On each down stroke of a strap tensioner's lever, this pawl pushes the ratchet round; on the way back it clicks over the teeth. It swings on a 6 mm hardened pin in a lever slit 10 mm wide. The ratchet's axis is 22 mm in front of the pin and 16 mm below it. The ratchet has 18 teeth and an outer radius of 18 mm; its working faces are radial, with 1.3 mm root radii, and the one to be pushed stands behind the axis, 11° below the horizontal. The slit's floor passes 8.8 mm behind the pin, leaning 11° forward at the top. A small torsion spring on the pin, 7.8 mm across and 2.8 mm long, presses the pawl in. The user's thumb must be able to lift it out from above the lever. Tooth force reaches 5.6 kN when a strap breaks. 3,000 a year.

The tooth pushes the nose back toward the pin, so the pawl works as a short strut. The line of force passes about 1.7 mm to the ratchet's side of the pin, and load therefore draws the nose into its gap.

The eye is squeezed between two neighbours. The pin is 27.2 mm from the ratchet's axis, so 9.2 mm remain to the tooth tips, and the slit's floor is 8.8 mm away. An eye of 8 mm radius clears them by 1.2 and 0.8 mm, and leaves a wall of 4.95 mm round the 6.1 mm hole. It runs into the body with 10 mm radii.

The pawl is 9.6 mm wide, like the room less some play. One side is cut back 3 mm for the spring, from a shoulder for its leg down to the nose, which is thus 6.6 mm wide. A tail rises about 28 mm above the pin as a thumb piece.

All outlines can be milled from one side of a flat bar. The steel is 42CrMo4, hardened to 52 HRC and blackened.

The model, in FreeCAD:

```python
"""Drive pawl. About its pin. The side is cut back for the spring."""

from math import acos, atan2, cos, degrees, hypot, radians, sin
import FreeCAD as App
import Part
from FreeCAD import Vector

DRIVE_PIN = Vector(22, 16, 0)
SIDE_PLAY = 0.2
PAWL_HOLE = 6.1
RATCHET_TEETH = 18
GAP_R = 16.8
GAP_FILLET = 1.3
TOOTH = 360 / RATCHET_TEETH
FORK_GAP = 10
PAWL_EYE_R = 5.5
RECESS = 3
ROOT_R = 0.5
TAIL = (11.5, 40.5, 3.7)
DRIVE_EYE_R, DRIVE_BLEND_R = 8, 10  # the drive pawl swells round its pin, between the ratchet and the floor of the slit
LONG_FACE, CLICK = 175, 6  # a second pawl holds the ratchet on the lever's way back: the angle of its working face, and the lever's angle above the end of the down stroke at which it takes the load
DRIVE_FACE = LONG_FACE - CLICK - 9 * TOOTH
SEATED = 0.4
PAWL_SPRING = dict(wire=0.6, radius=3.6, pitch=0.7, start=15, coil=1120, legs=(10, 8))
DRIVE_SPRING_TURN = 30


def polar(radius, angle):
    return Vector(radius * cos(radians(angle)), radius * sin(radians(angle)), 0)


def circle(centre, radius=0):
    return centre.x, centre.y, radius


def turned(angle, *circles):
    return [circle(polar(hypot(x, z), degrees(atan2(z, x)) + angle), radius) for x, z, radius in circles]


def tangent(a, b):
    """Ends of the straight run from circle a to circle b."""
    start, end = Vector(a[0], a[1], 0), Vector(b[0], b[1], 0)
    way = end - start
    out = polar(1, degrees(atan2(way.y, way.x) - acos((a[2] - b[2]) / way.Length)))
    return start + out * a[2], end + out * b[2]


def outline(*circles):
    """The wire of a belt laid anticlockwise round circles; a negative radius is a hollow, 0 a corner."""
    following_circles = circles[1:] + circles[:1]
    runs = [tangent(a, b) for a, b in zip(circles, following_circles)]
    edges = []
    for (start, end), (following, _), (x, y, radius) in zip(runs, runs[1:] + runs[:1], following_circles):
        edges.append(Part.LineSegment(start, end).toShape())
        if (following - end).Length > 1e-6:
            centre = Vector(x, y, 0)
            middle = (end - centre) + (following - centre)
            middle = centre + middle * (abs(radius) / middle.Length)
            edges.append(Part.Arc(end, middle, following).toShape())
    return Part.Wire(edges)


RATCHET_W = FORK_GAP - 2 * SIDE_PLAY


def working_end(face, pin, lift, *beyond):
    """A pawl's hollow and nose, then the circles beyond, given as (out along its working face, behind that face, radius)."""
    circles = turned(face, (15.7, 5.4, -2.6), (GAP_R, GAP_FILLET, GAP_FILLET - 0.05), *beyond)
    return turned(lift, *[(x - pin.x, z - pin.y, radius) for x, z, radius in circles])


PAWL_EYE = (0, 0, PAWL_EYE_R)
DRIVE_PAWL = [PAWL_EYE, circle(Vector(TAIL[0], TAIL[1], 0) - DRIVE_PIN, TAIL[2]), *working_end(DRIVE_FACE, DRIVE_PIN, SEATED, (22.5, 2.05, 2))]


def shoulder_plane(turn, z):
    """Square to the shoulder on which a pawl spring's leg bears; the recess lies on its -x side, from z up."""
    angle = PAWL_SPRING["start"] + PAWL_SPRING["coil"] + turn
    bearing = PAWL_SPRING["radius"] + PAWL_SPRING["wire"] / 2
    return App.Placement(polar(bearing, angle) + Vector(0, 0, z), App.Rotation(Vector(0, 0, 1), angle))


def at_eye(edge):
    """Whether an upright edge stands on the rim of the eye."""
    centre = edge.CenterOfMass
    return abs(hypot(centre.x, centre.y) - DRIVE_EYE_R) < 0.01


pawl = Part.Face(outline(*DRIVE_PAWL)).extrude(Vector(0, 0, RATCHET_W))
eye = Part.makeCylinder(DRIVE_EYE_R, RATCHET_W)
eye.rotate(Vector(0, 0, 0), Vector(0, 0, 1), 90)  # keeps the seam inside the pawl, off the rim
pawl = pawl.fuse(eye).removeSplitter()
pawl = pawl.makeFillet(DRIVE_BLEND_R, [e for e in pawl.Edges if e.BoundBox.ZLength > 1 and at_eye(e)])
pawl = pawl.cut(Part.makeCylinder(PAWL_HOLE / 2, RATCHET_W))

recess = Part.makeBox(30, 50, 10, Vector(-30, -25, 0))
recess = recess.makeFillet(ROOT_R, [e for e in recess.Edges if e.Length > 40])
recess.Placement = shoulder_plane(DRIVE_SPRING_TURN, RATCHET_W - RECESS)
pawl = pawl.cut(recess)

result = pawl
Part.show(result)
```
